- Purpose: keep everything round the line joint of a 35 kV arrester at one potential, and even out the voltage on the upper blocks.
- Datum: crossing of the cone's axis (X) and the stack's axis (Z, up).
- Lug: a ball-ended neck 36 mm across, flats at x = -3 and 9, standing on the core at z = -30.
- Core: 55 mm across, top edge radius 2 mm; blocks start at z = -58 and run down 375 mm.
- Metal tube on X, the cone's liner: 35 mm outside, 32 mm bore, inner end at x = 20. This part is its only electrical contact. A connecting pipe 30 mm across slides through it and bears on the lug's flat at x = 9.
- Behind the lug: an M16 nut with its deep socket, then a tapered plug, 39.9 mm at its tip (x = -26.3) and 61.5 mm at x = -130.
- Earthed skin: 89 mm bore round X, 104 mm round the stack from z = -60 to -230, narrowing above to 100 mm at z = -30 and below to 88 mm at z = -264. Leave 15 mm for insulation, which is injected under pressure and must stay out of the joint.
- Yearly need: 3,000.

It has to conduct and also seal against injected rubber, so I use conductive EPDM moulded on mandrels, with every bore opening outwards.

The bores for core and tube are 1.5 mm under size, 53.5 and 33.5 mm, and the lug's round neck gets the same grip. That makes contact and keeps the insulation out. The lug's flats key the part to the cone's axis.

The barrel is 54 mm across, which leaves 17.5 mm to the skin. It runs from x = -38 to 36, so it covers 16 mm of the tube and nearly 12 mm of the plug's tip.

A skirt reaches down to z = -195, over the first 137 mm of blocks. Its bore opens from 61 to 65 mm, 3 to 5 mm off the core, and its outside ends at 74 mm, exactly 15 mm from the skin. The barrel's ends have 5 mm radii and the skirt's end 2 mm, because sharp live edges concentrate the field.

CAD program (build123d, mm):

```python
"""Inner screen."""

from functools import cache
from build123d import *

CONE_TIP_D = 39.9
CONE_ROOT_D = 61.5
CONE_L = 103.7
LIP_T = 1.5
STEP_T = 2
SOCKET_GRIP = 1.5  # the socket is this much under its plug
LINER_D = 35
LINER_WALL = 1.5
LINER_X = 20
REAR_X, FRONT_X = -130, 96
BARREL_D, BARREL_X, BARREL_R = 54, (-38, 36), 5  # round the lug, its nut and the plug's tip
THROAT_D, THROAT_L, THROAT_R, CREASE_R = 46, 16, 10, 3
SCREEN_GRIP = 1.5  # on lug, core and liner, to keep all at line potential and the insulation out
SKIRT_Z, SKIRT_D, SKIRT_BORE, SKIRT_R = -195, (69, 74), (61, 65), 2  # diameters at root and end
LUG_D = 36
LUG_SEAT = 30
PALM_X, PALM_DROP, PALM_R = (-3, 9), 20, 2  # set toward the cone, to leave the nut room before the plug
ELECTRODE_H = 28
WRAP_D, WRAP_R = 55, 2
CONE_X = FRONT_X + LIP_T + STEP_T
TIP_X = CONE_X + CONE_L
LINER_BORE = LINER_D - 2 * LINER_WALL
STACK_TOP = -LUG_SEAT - ELECTRODE_H
UP = (Align.CENTER, Align.CENTER, Align.MIN)


@cache
def screen_body():
    """The inner screen before its bores."""
    with BuildPart() as body:
        with Locations(Plane.YZ.offset(BARREL_X[0])):
            Cylinder(BARREL_D / 2, BARREL_X[1] - BARREL_X[0], rotation=(0, 0, 90), align=UP)
        fillet(edges().filter_by(GeomType.CIRCLE), BARREL_R)
        with BuildSketch(Plane.XZ):  # throat and grading skirt
            Polygon((0, 0), (0, STACK_TOP), (SKIRT_BORE[0] / 2, STACK_TOP), (SKIRT_BORE[1] / 2, SKIRT_Z), (SKIRT_D[1] / 2, SKIRT_Z),
                    (SKIRT_D[0] / 2, -LUG_SEAT), (THROAT_D / 2, -THROAT_L), (THROAT_D / 2, 0), align=None)
            fillet(vertices().filter_by(lambda v: v.X > 0 and v.Y <= STACK_TOP), SKIRT_R)
            fillet(vertices().filter_by_position(Axis.Y, -LUG_SEAT, -THROAT_L), THROAT_R)
        revolve(axis=Axis.Z)
        fillet(edges().filter_by(GeomType.BSPLINE), CREASE_R)
    return body.part


@cache
def rear_bore():
    """Interface E socket, then the chamber for the M16 nut and the fitter's deep socket."""
    with BuildPart() as bore:
        with BuildSketch(Plane.XZ):
            Polygon((REAR_X, 0), (PALM_X[0], 0), (PALM_X[0], LUG_D / 2),
                    (REAR_X + CONE_L, (CONE_TIP_D - SOCKET_GRIP) / 2), (REAR_X, (CONE_ROOT_D - SOCKET_GRIP) / 2), align=None)
        revolve(axis=Axis.X)
    return bore.part


@cache
def front_bore():
    """The pipe's way to the palm, and the liner's seat in the inner screen."""
    with BuildPart() as bore:
        for x, d in ((PALM_X[1], LINER_BORE), (LINER_X, LINER_D - SCREEN_GRIP)):
            with Locations(Plane.YZ.offset(x)):
                Cylinder(d / 2, TIP_X - x, align=UP)
    return bore.part


def lug(d):
    """A ball-ended neck with the palm's two flats."""
    with BuildPart() as body:
        with BuildSketch(Plane.XZ):
            with BuildLine():
                side = Polyline((0, d / 2), (0, -LUG_SEAT), (d / 2, -LUG_SEAT), (d / 2, 0))
                TangentArc(side @ 1, side @ 0, tangent=(0, 1))
            make_face()
        revolve(axis=Axis.Z)
        with BuildSketch(Plane.XZ):
            with Locations((PALM_X[0] - d / 2, 0), (PALM_X[1] + d / 2, 0)):
                RectangleRounded(d, 2 * PALM_DROP, PALM_R)
        extrude(amount=d, both=True, mode=Mode.SUBTRACT)
    return body.part


@cache
def leg_bore():
    """The core's seat in the inner screen; the palm's flats key it to the cone's axis."""
    with BuildPart() as bore:
        with Locations((0, 0, STACK_TOP)):
            Cylinder((WRAP_D - SCREEN_GRIP) / 2, ELECTRODE_H, align=UP)
        fillet(edges().sort_by(Axis.Z)[-1], WRAP_R)
        add(lug(LUG_D - SCREEN_GRIP))
    return bore.part


with BuildPart() as screen:
    add(screen_body())
    for bore in (rear_bore(), front_bore(), leg_bore()):
        add(bore, mode=Mode.SUBTRACT)

result = screen.part
```
